It holds a robot's tilting tool head at the forearm's end. Datum: wrist centre; x forward, y left, z up.

- Forearm face at x −197: M10 at y ±76, z ±60; 8 mm dowels at (−45, 62) and (35, −62). The housing must slide ±0.5 mm in y.
- From x −145 forward: two 55.98 mm cartridges, 43 mm long, at y ±57, four M6 each on 68 mm; a 35 mm bearing with spring, 15 mm long, at the centre. Gears up to 77 mm turn behind them. The cartridges' flanges, 78 mm across and 8 mm thick, lie behind x −145. Their 34 mm pinions reach forward to two crown wheels that run in oil, 165 mm across on the right and 138 mm on the left.
- Tilting body, 162 mm, enters from the right. Seals 170 and 165 mm across, 12 mm wide, start 27 mm right and left.
- Left: 120 mm thrust bearing seated at 88 mm; 55 mm bearing; cap at 111 mm, four M5 on 92 mm. Right: cover at 96 mm, ten M5 on 182 mm.
- A 40 mm tool shaft swings 120° down to 125° up; its 125 mm flange spans 115 to 135 mm out.
- 420 N m peak; coolant; 1,000 yearly.

Its place at the arm's end asks for low weight, and its inner shape for cores, so I sand-cast it in A356 and heat-treat it.

The swinging flange shapes the waist. At 125° its rear corner, 131 mm from the centre, passes 58.4 mm from the middle line. I make the waist 54 mm to either side, which leaves 4.4 mm. A 48 mm slot round the drum lets the tool shaft through.

The bores step down from the right: 170 mm, then 165 mm, then the thrust face. Both seals and the tilting body go in from that side, each seal against its own shoulder, and one set-up cuts all these seats. The left bearing's bore is opened from outside, under its cap.

Both cartridge bores and the shaft bearing's seat are cut from the rear face in one set-up, since they fix the centres of the left gear pair. The right pair's other gear runs in the forearm, so its play is set by sliding the housing. Short slots for the dowels, instead of round holes, let the housing slide sideways. The pocket round the gears leaves over 1 mm beyond their tips.

CAD program (build123d, mm):

```python
"""Wrist housing."""

from functools import cache
from math import acos, atan2, cos, degrees, hypot, pi, radians, sin, tan
from typing import NamedTuple
from build123d import *

TOP, SIDE, FRONT = Plane.XY, Plane.XZ, Plane.YZ  # their levels rise upward, to the right and forward
CENTRE = [(0, 0)]
COARSE = {3: 0.5, 4: 0.7, 5: 0.8, 6: 1, 8: 1.25, 10: 1.5, 12: 1.75, 16: 2}
EDGE = 0.5  # lead-in on seats
STOCK = 3  # on cast faces that are machined
SLIDE = 0.5


class Holes(NamedTuple):
    """Like holes that start at a level of a plane, entered from its upper (way 1) or lower side."""
    plane: Plane
    level: float
    way: int
    points: list
    d: float
    depth: float
    kind: str = "through"  # or drilled, blind, tap, tap through, ream, dowel, bore, face
    seat: float = 0  # spot face or counterbore
    above: float = 0  # how far metal stands above the level
    pitch: float = 0  # of a fine thread

    def places(self, lift=0):
        flip = Rot(0 if self.way > 0 else 180, 0, 0)
        return [self.plane.location * Pos(u, v, self.level) * flip * Pos(0, 0, lift) for u, v in self.points]


def polar(r, angle, about=(0, 0)):
    return about[0] + r * cos(radians(angle)), about[1] + r * sin(radians(angle))


def ring(d, count, first=0, about=(0, 0)):
    return [polar(d / 2, first + 360 * k / count, about) for k in range(count)]


def oblong(u0, u1, v0, v1, r):
    """The four corner discs of a rounded rectangle."""
    return [(u0 + r, v0 + r, r), (u1 - r, v0 + r, r), (u1 - r, v1 - r, r), (u0 + r, v1 - r, r)]


def both_ways(side, corner, top):
    """Eight discs, symmetric about both axes."""
    (a, _, p), (u, v, q), (_, b, r) = side, corner, top
    return [(a, 0, p), (u, v, q), (0, b, r), (-u, v, q), (-a, 0, p), (-u, -v, q), (0, -b, r), (u, -v, q)]


FOREARM = 960
BEARINGS = {"6202": (15, 35, 11), "6906": (30, 47, 9), "32005": (25, 47, 15), "32006": (30, 55, 17), "32008": (40, 68, 19), "32914": (70, 100, 20), "32918": (90, 125, 23)}
WHEEL_THRUST = (90, 120, 6)
LEFT_SEAL = (140, 165, 12)
RIGHT_SEAL = (140, 170, 12)
WAVE_SPRING = (28, 34.5, 4)
SYNC = 6  # each axis stands at zero when a gauge plate this thick enters the sync notches on both sides of it
PLUG = (12, 1.5, 9)  # oil plug: thread, pitch, length
PEG = 30
TUBE_X = 155
WRIST_JOINT = -197  # from the wrist centre
TUBE_LENGTH = FOREARM + WRIST_JOINT - TUBE_X
WRIST_FLANGE = both_ways((50, 0, 60), (72, 52, 28), (0, 50, 32))
WRIST_POINTS, WRIST_DOWEL_POINTS = [(y, z) for y in (-76, 76) for z in (-60, 60)], [(-45, 62), (35, -62)]
PINION_OFFSET = 57
GEAR_POCKET = [(-PINION_OFFSET, 0, 40), (PINION_OFFSET, 0, 40)]
TUBE_DOWELS = Holes(TOP, TUBE_LENGTH, 1, WRIST_DOWEL_POINTS, 8, 10, "ream")
WRIST_WAIST = both_ways((59, 0, 48), (88, 36, 16), (0, 22, 32))  # the tool flange swings back past it at both ends of its travel
WRIST_CREASE = [(-127, WRIST_WAIST), (-122, WRIST_WAIST, 3), (-117, WRIST_WAIST)]
WRIST_BLOCK = [(WRIST_JOINT - 6, WRIST_FLANGE), (-168, WRIST_FLANGE), (-145.5, WRIST_WAIST), *WRIST_CREASE, (-98, WRIST_WAIST), (-50, both_ways((40, 0, 48), (68, 40, 16), (0, 28, 32)))]
WRIST_NOSE, WRIST_NOSE_END = (94, 0), -60  # a round pad on the front of the drum
WRIST_RIGHT, WRIST_LEFT = 96, -111
WRIST_DRUM = [(118, WRIST_LEFT - STOCK), (122, -104), (160, -96, 16), (188, -56, 40), (198, 0), (194, WRIST_RIGHT + STOCK)]
WRIST_ROOM = [(40, -143), (43, -115), (43, -85), (145, -84, 3), (152, -62), (153, -36), (159, -35), (159, 30), (164, 31), (164, 100), (160, 135)]
WRIST_SLOT, WRIST_SLOT_END = 48, 143
WRIST_POCKET = [(-122, oblong(-17, 17, -40, 40, 10), 0, 5), (-40, oblong(-20, 20, -44, 44, 10))]
POCKET_FLOOR = -145
PINION_POINTS = [(-PINION_OFFSET, 0), (PINION_OFFSET, 0)]
WRIST_TAPS = Holes(FRONT, WRIST_JOINT, -1, WRIST_POINTS, 10, 24, "tap")
WRIST_GUIDES, WRIST_GUIDE_DEPTH = [[(*end, TUBE_DOWELS.d / 2) for end in ring(2 * SLIDE, 2, 0, at)] for at in WRIST_DOWEL_POINTS], 11
CARTRIDGE_SEATS = Holes(FRONT, POCKET_FLOOR, -1, PINION_POINTS, 56, 44, "bore")
PINION_WAYS = Holes(FRONT, POCKET_FLOOR + 44, -1, PINION_POINTS, 37, 36, "face")
CARTRIDGE_CIRCLE = 68
CARTRIDGE_TAPS = Holes(FRONT, POCKET_FLOOR, -1, [p for at in CARTRIDGE_SEATS.points for p in ring(CARTRIDGE_CIRCLE, 4, 45, at)], 6, 13.5, "tap")
SHAFT_6_SEAT = Holes(FRONT, POCKET_FLOOR, -1, CENTRE, 35, BEARINGS["6202"][2] + WAVE_SPRING[2], "bore")
WRIST_FACE = Holes(SIDE, WRIST_RIGHT, 1, CENTRE, 200, 0, "face", above=14)
SEAL_SHOULDER = 27
WRIST_BORE = Holes(SIDE, WRIST_RIGHT, 1, CENTRE, RIGHT_SEAL[1], WRIST_RIGHT - SEAL_SHOULDER, "bore")
LEFT_SEAL_SEAT = Holes(SIDE, SEAL_SHOULDER, 1, CENTRE, LEFT_SEAL[1], 2 * SEAL_SHOULDER + LEFT_SEAL[2], "bore")
THRUST_SEAT = Holes(SIDE, -85, 1, CENTRE, WHEEL_THRUST[1] + 0.5, 3, "face", above=2)
WRIST_THROAT = Holes(SIDE, THRUST_SEAT.level - THRUST_SEAT.depth, 1, CENTRE, 49, 4, "face", above=0.5)
SIDE_COVER_TAPS = Holes(SIDE, WRIST_RIGHT, 1, ring(182, 10, 18), 5, 13, "tap")
CAP_FACE = Holes(SIDE, WRIST_LEFT, -1, CENTRE, 130, 0, "face", above=5)
CAP_BORE = Holes(SIDE, WRIST_LEFT, -1, CENTRE, 55, WRIST_THROAT.level - WRIST_THROAT.depth - WRIST_LEFT, "bore")
CAP_TAPS = Holes(SIDE, WRIST_LEFT, -1, ring(92, 4, 45), 5, 11, "tap")
WRIST_PLUGS = [Holes(TOP, level, 1, [(0, y)], PLUG[0], 15, "tap through", 20, 100 - level, PLUG[1]) for y, level in ((-56, 95), (56, 88))]
WRIST_SIDE_TAPS = Holes(SIDE, -103, -1, [(-108, z) for z in (-30, -15, 15, 30)], 5, 7, "tap", 10, 5)
WAIST_TAP = Holes(TOP, -52, -1, [(-136, 82)], 8, 10, "tap")
WRIST_SYNC = Holes(TOP, WRIST_DRUM[4][0] / 2, 1, [(0, -38), (0, 38)], SYNC, 3)


def belt_points(discs, inset=0):
    """Where a belt round the discs (u, v, r), taken anticlockwise, runs onto, over and off each; a negative r is an inside corner."""
    discs = [(u, v, r - inset) for u, v, r in discs]
    normals = [atan2(b[1] - a[1], b[0] - a[0]) - acos((a[2] - b[2]) / hypot(b[0] - a[0], b[1] - a[1])) for a, b in zip(discs, discs[1:] + discs[:1])]
    arcs = []
    for k, (u, v, r) in enumerate(discs):
        wrap = (normals[k] - normals[k - 1]) % (2 * pi) - (2 * pi if r < 0 else 0)
        arcs.append([polar(r, degrees(normals[k - 1] + wrap * t), (u, v)) for t in (0, 0.5, 1)])
    return arcs


def belt(discs, inset=0):
    arcs = belt_points(discs, inset)
    return Face(Wire([e for a, b in zip(arcs, arcs[1:] + arcs[:1]) for e in (Edge.make_three_point_arc(*a), Edge.make_line(a[2], b[0]))]))


def cornered(points):
    """A polygon whose corners (u, v) may carry a radius."""
    face = Face(Wire.make_polygon([p[:2] for p in points]))
    for u, v, r in (p for p in points if len(p) > 2):
        face = face.fillet_2d(r, [face.vertices().sort_by_distance((u, v, 0))[0]])
    return face


def spun(points, plane=TOP, at=(0, 0), hollow=False):
    """A body of revolution through points (diameter, level, corner radius)."""
    ends = [] if hollow else [(0, points[-1][1]), (0, points[0][1])]
    section = cornered([(p[0] / 2, *p[1:]) for p in list(points) + [e for e in ends if e not in points]])
    return plane.location * Pos(*at) * Solid.revolve(Plane.XZ * section, 360, Axis.Z)


def rod(d, start, end, plane=TOP, at=(0, 0)):
    return plane.location * Pos(*at, min(start, end)) * Solid.make_cylinder(d / 2, abs(end - start))


def prism(face, start, end, plane=TOP):
    return Solid.extrude(plane.offset(start) * face, plane.z_dir * (end - start))


def stack(rows, plane=TOP):
    """A drafted body lofted through rows (level, discs, inset, radius of the blend at that level)."""
    solid = Solid.make_loft([Pos(0, 0, row[0]) * belt(*row[1:3]).outer_wire() for row in rows], ruled=True)
    for level, _, _, radius in (row for row in rows if len(row) > 3):
        solid = solid.fillet(radius, [e for e in solid.edges() if all(abs((e @ t).Z - level) < 1e-4 for t in (0, 0.5, 1))])
    return plane.location * solid


def cut(*tools):
    add(list(tools), mode=Mode.SUBTRACT, clean=False)


def pitch_of(holes):
    return holes.pitch or COARSE[holes.d]


def pilot_of(holes):
    """The drill that goes before a tap or reamer, and how deep its full diameter runs."""
    if "tap" in holes.kind:
        return round(holes.d - pitch_of(holes) + 0.01, 1), holes.depth + 2 * pitch_of(holes)
    return (holes.d - 0.2, holes.depth + 1.5) if holes.kind == "ream" else (holes.d, holes.depth)


def drill(*patterns):
    """Holes with their spot faces, lead-ins and drill points."""
    tools = []
    for h in patterns:
        mouth = [(h.seat, h.above), (h.seat, 0)] if h.seat else [(h.d, h.above + 1)]
        if h.kind in ("bore", "ream", "dowel"):
            mouth = (mouth if h.seat else [(h.d + 2 * EDGE, 0.5)]) + [(h.d + 2 * EDGE, 0), (h.d, -EDGE)]
        elif h.seat:
            mouth.append((h.d, 0))
        points = mouth + [(h.d, -h.depth - ("through" in h.kind))]
        if h.kind in ("drilled", "tap", "ream", "blind", "dowel"):
            d, depth = pilot_of(h)
            points += [(d, -h.depth), (d, -depth)] * (d < h.d) + [(0, -depth - d / 2 * tan(radians(20)))]
        tools += [place * spun(points) for place in h.places()]
    cut(*tools)


def notch(*marks):
    """Cuts of an end mill that runs between two points."""
    for h in marks:
        cut(prism(belt([(*at, h.d / 2) for at in h.points]), h.level - h.way * h.depth, h.level + h.way * (h.above + 1), h.plane))


def wedge(start, end, half, plane=TOP):
    """What lies between two levels on the middle plane, drafted to both sides of it."""
    fall = half / 50
    return prism(cornered([(start, 0), (start + fall, -half), (end - fall, -half), (end, 0), (end - fall, half), (start + fall, half)]), -half, half, plane)


def peg(at, root, tip, d=PEG):
    return spun([(d + abs(tip - root) * 0.04, root), (d, tip, 3)], SIDE, at)


@cache
def wrist_skin():
    with BuildPart() as skin:
        add(stack(WRIST_BLOCK, FRONT))
        add(wedge(WRIST_JOINT - 5, 0, 130), mode=Mode.INTERSECT)
        add([spun(WRIST_DRUM, SIDE), peg(WRIST_NOSE, 0, WRIST_NOSE_END, 20)])
    return skin.part


@cache
def wrist_room():
    half, far = WRIST_SLOT / 2, 250
    with BuildPart() as room:
        add(spun([(far - 4, -half), (far, 0), (far - 4, half)], SIDE))
        ends = [(*polar(reach, angle), 4) for reach, angle in ((20, 180), (190, WRIST_SLOT_END), (190, -WRIST_SLOT_END))]
        cut(stack([(-half - 1, ends, -0.8), (0, ends), (half + 1, ends, -0.8)], SIDE))
        add([spun(WRIST_ROOM, SIDE), stack(WRIST_POCKET, FRONT)])
    return room.part


skin, room = wrist_skin(), wrist_room()
with BuildPart() as housing:
    add(skin)
    cut(room)
    cut(rod(300, WRIST_JOINT - 10, WRIST_JOINT, FRONT), prism(belt(GEAR_POCKET), WRIST_JOINT - 1, POCKET_FLOOR, FRONT))
    cut(*(prism(belt(slot), WRIST_JOINT - 1, WRIST_JOINT + WRIST_GUIDE_DEPTH, FRONT) for slot in WRIST_GUIDES))
    drill(WRIST_TAPS, CARTRIDGE_SEATS, PINION_WAYS, CARTRIDGE_TAPS, SHAFT_6_SEAT)
    drill(WRIST_FACE, WRIST_BORE, LEFT_SEAL_SEAT, THRUST_SEAT, WRIST_THROAT, SIDE_COVER_TAPS, CAP_FACE, CAP_BORE, CAP_TAPS, *WRIST_PLUGS, WRIST_SIDE_TAPS, WAIST_TAP)
    notch(WRIST_SYNC)

result = housing.part
```
